In a small quadcopter, one part both carries a corner of the circuit board and holds down the root of an arm. 80,000 are needed a year.

Heights from the top of the frame's boss:
- The boss is 5.2 mm in diameter. A 2.6 mm screw runs down through board and part and forms its thread in the boss.
- The arm's hole surrounds the boss. It is 7.8 mm wide and open at the top, at +2.8 mm. At -1.5 mm it has a ledge with a 6.5 mm bore, which must be pressed down.
- The board's underside is at +7.8 mm. Its corner ears are 6 mm wide.
- When the arm's tip is knocked upward, the ledge may push up with 105 N.

Pupils fit it by hand, so it should find its own centre.

The screw has to clamp two things at once: the part on its boss, and the ledge beneath. So the post lands on the boss with the floor of a 1.5 mm deep socket, while its foot reaches past it to the ledge. The foot is made 0.04 mm too long, so at nominal sizes it meets the ledge just before the post lands and leaves the arm no play.

The foot is 7.7 mm across, which just enters the hole and laps the ledge by 0.6 mm all round. That ring has 13 mm², so 105 N presses with 8 MPa, easy for ABS. The hole centres the post, with 0.05 mm of play a side; the 5.5 mm socket has 0.15 mm a side round the boss and stays clear of it.

Above the foot it narrows to 6 mm, the width of the board's ears. A 2.8 mm bore clears the screw and leaves a 1.6 mm wall. It is injection moulded with a straight pull, and one stepped core pin forms socket and bore.

The part in build123d (millimetres):

```python
"""Board post, with the underside of its foot at z = 0, 1.54 mm below the boss's top.

BOSS_H, BEAM_MID, BEAD_TOP, POST_H and POST_Z are heights above the frame's underside.
"""

from math import radians, tan
from build123d import *

DRAFT = 0.6
BEAM_H = 9.8
BEAD_T = 1.2
FLOOR = 2  # thickness of the frame's floor, under boss and arm
BOSS_D = 5.2
BOSS_H = FLOOR + 7
BEAM_MID = FLOOR + BEAM_H / 2
BEAD_TOP = BEAM_MID + BEAD_T / 2
POST_D = 6
POST_H = FLOOR + 14.8  # its top, above the frame's underside
POST_CHAMFER = 0.3
POST_FOOT_D = 7.7
POST_FOOT_H = 2.1
POST_PLAY = 0.3  # round the boss, on the diameter
POST_NIP = 0.04  # the foot meets the bead, the ledge in the arm's hole, this much before the post lands
POST_Z = BEAD_TOP - POST_NIP
SCREW_HOLE = 2.8


def lean(height, angle=DRAFT):
    """How far a drafted face leans over that height."""
    return height * tan(radians(angle))


def turned(points):
    """A solid of revolution about z from (radius, z) corners."""
    with BuildPart() as solid:
        with BuildSketch(Plane.XZ):
            Polygon(*points, align=None)
        revolve(axis=Axis.Z)
    return solid.part


def post_core():
    """The post's socket, whose floor lands on the boss, and its bore."""
    socket, depth, length = (BOSS_D + POST_PLAY) / 2, BOSS_H - POST_Z, POST_H - POST_Z
    return turned([(0, 0), (socket + lean(depth), 0), (socket, depth), (SCREW_HOLE / 2 + lean(length - depth), depth), (SCREW_HOLE / 2, length), (0, length)])


length, shoulder = POST_H - POST_Z, POST_FOOT_H + (POST_FOOT_D - POST_D) / 2
blank = turned([(0, 0), (POST_FOOT_D / 2, 0), (POST_FOOT_D / 2 - lean(POST_FOOT_H), POST_FOOT_H), (POST_D / 2 + lean(length - shoulder), shoulder),
                (POST_D / 2, length - POST_CHAMFER), (POST_D / 2 - POST_CHAMFER, length), (0, length)])
core = post_core()
with BuildPart() as post:
    add(blank)
    add(core, mode=Mode.SUBTRACT)

result = post.part
```
